In a rehabilitation glove, a bellows actuator runs along the back of each digit on a woven tape 16 mm wide, which takes all of its thrust. Between the first actuator section and the tape there must be padding. Distances are from the first fixing point, positive toward the fingertip, along the padding.

- The first foot reaches from 22.4 mm behind to 5 mm ahead. It is 18 mm wide at its widest and 13 mm at the rear.
- The next foot is centred 23.2 mm ahead. Padding 25 mm wide carries on from that centre.
- Between about 3.5 and 20 mm the digit bends, from straight to 48° at most, and 22° at rest.
- Both feet are sewn through padding and tape.
- Behind the fixing point the next digit's padding lies alongside, at the closest 24 mm away from centre to centre.
- Five a set, 150,000 a year.

Since the tape carries the thrust, this piece only has to be soft, bend easily and keep hard feet off the finger. Foam-backed stretch fabric, 2 mm thick, does that, and a steel-rule die cuts it quickly at 150,000 a year.

The blank is 47 mm long. It starts 24 mm behind the fixing point, 1.6 mm beyond the foot's heel, so the heel's end never rests on bare tape. It stops at the middle of the next foot, where the following length butts against it; an overlap would put a step under that foot.

The rear is 21 mm wide, 1.5 mm more than the widest foot on each side, with 4 mm corners. At 25 mm it would overlap the next digit's padding by 1 mm; at 21 mm about 3 mm stays free between them. Over the bend it widens evenly to 25 mm and so meets the next length without a notch.

CAD program (CadQuery, mm):

```python
"""Knuckle back."""

import math
import cadquery as cq

SECTION_L = 21
SECTION_BEND = 22
SECTION_R = SECTION_L / math.radians(SECTION_BEND)
AXIS_H = 11.5  # chain above the cloth
SEAT_W = 7
CLOTH = 2  # foam rubber faced with stretch jersey
FINGER_W, ROOT_W, TAIL = 25, 21, 24

FOLD_START = SEAT_W / 2
FOLD_R = SECTION_R - AXIS_H  # outer face of the cloth


def on_cloth(angle):
    """Where the outer face of folded cloth lies, so many degrees into the fold. X runs on along the cloth."""
    a = math.radians(angle)
    return cq.Plane(
        origin=(FOLD_START + FOLD_R * math.sin(a), 0, -FOLD_R * (1 - math.cos(a))),
        xDir=(math.cos(a), 0, -math.sin(a)),
        normal=(math.sin(a), 0, math.cos(a)),
    )


def section(angle, width):
    """The cloth cut across at an angle of the fold."""
    plane = on_cloth(angle)
    corners = [(-width / 2, 0), (width / 2, 0), (width / 2, -CLOTH), (-width / 2, -CLOTH)]
    return cq.Wire.makePolygon([plane.toWorldCoords((0, y, z)) for y, z in corners], close=True)


# flat tail, from the rounded end to the fold
tail = (
    cq.Workplane("XY")
    .center((FOLD_START - TAIL) / 2, 0)
    .rect(TAIL + FOLD_START, ROOT_W)
    .extrude(-CLOTH)
    .edges("|Z and <X")
    .fillet(4)
)

# fold under the bellows, widening to the finger width
steps = 2 + int(SECTION_BEND / 10)
bend = cq.Solid.makeLoft(
    [section(SECTION_BEND * i / steps, ROOT_W + (FINGER_W - ROOT_W) * i / steps) for i in range(steps + 1)]
)

# flat end, to the middle of the next foot
foot = (
    cq.Workplane(on_cloth(SECTION_BEND))
    .center(SEAT_W / 4, 0)
    .rect(SEAT_W / 2, FINGER_W)
    .extrude(-CLOTH)
)

result = tail.union(cq.Workplane(obj=bend)).union(foot)
```
